- Guides the nut of a lead screw that folds a drone's motor mast, so that the slanting force of the link plates doesn't bend the screw.
- Datum: middle plane of the drive.
- Runs on a brass trunnion, 6 mm diameter, which ends 19.5 mm from the datum.
- Inboard neighbour: a link plate on the same trunnion, outer face at 11.1 mm. It has nothing else to keep it on.
- Outboard neighbour: an aluminium side plate from 15 to 20 mm, with a slot 9.3 mm wide along the screw.
- Side load: reverse thrust pushes on the links with 520 N at 4.5°, which makes about 20 N on each roller.
- Travel: 54 mm in 4 to 5 s, a few times per flight.
- Damp air, little grease.
- Four per aircraft, 48 a year.

Two jobs fall to this small piece: rolling in a slot and keeping a link plate in place. One turned part with a flange does both, and needs no clip or screw.

The body is 9 mm across, with 0.3 mm of play in the slot, so it touches one side at a time and rolls. The 6.1 mm bore turns on the trunnion. The length is 8.2 mm, flush with the trunnion's end, and 20 N over 6 × 8.2 mm is only 0.4 MPa, so a ball bearing isn't needed.

The flange is 12 mm across, wider than the slot, and 3.5 mm thick. It fills the space between link and side plate with 0.2 mm free on each side. The roller can't leave, nor can the link.

Stainless steel 303 cuts cleanly on a lathe, doesn't rust in damp air and runs well on brass. A 0.3 mm chamfer leads the outer end into the slot.

CAD program (build123d, mm):

```python
"""Guide roller. z = 0 is the flange's inboard face, 11.3 mm from the middle plane of the drive; z points outboard."""

from build123d import *

LEAD_IN = 0.3
TRUNNION_X = 19.5
ROLLER, ROLLER_FLANGE, ROLLER_X = (9, 6.1), (12, 3.5), 11.3  # diameter and bore; diameter and width


def turned(outline):
    """Revolves (radius, z) points about z."""
    with BuildSketch(Plane.XZ) as half:
        Polygon(*outline, align=None)
    revolve(half.sketch, Axis.Z)


(d, bore), (flange, wide), length = ROLLER, ROLLER_FLANGE, TRUNNION_X - ROLLER_X
with BuildPart() as roller:
    turned([(bore / 2, 0), (flange / 2, 0), (flange / 2, wide), (d / 2, wide), (d / 2, length - LEAD_IN), (d / 2 - LEAD_IN, length), (bore / 2, length)])

result = roller.part
```
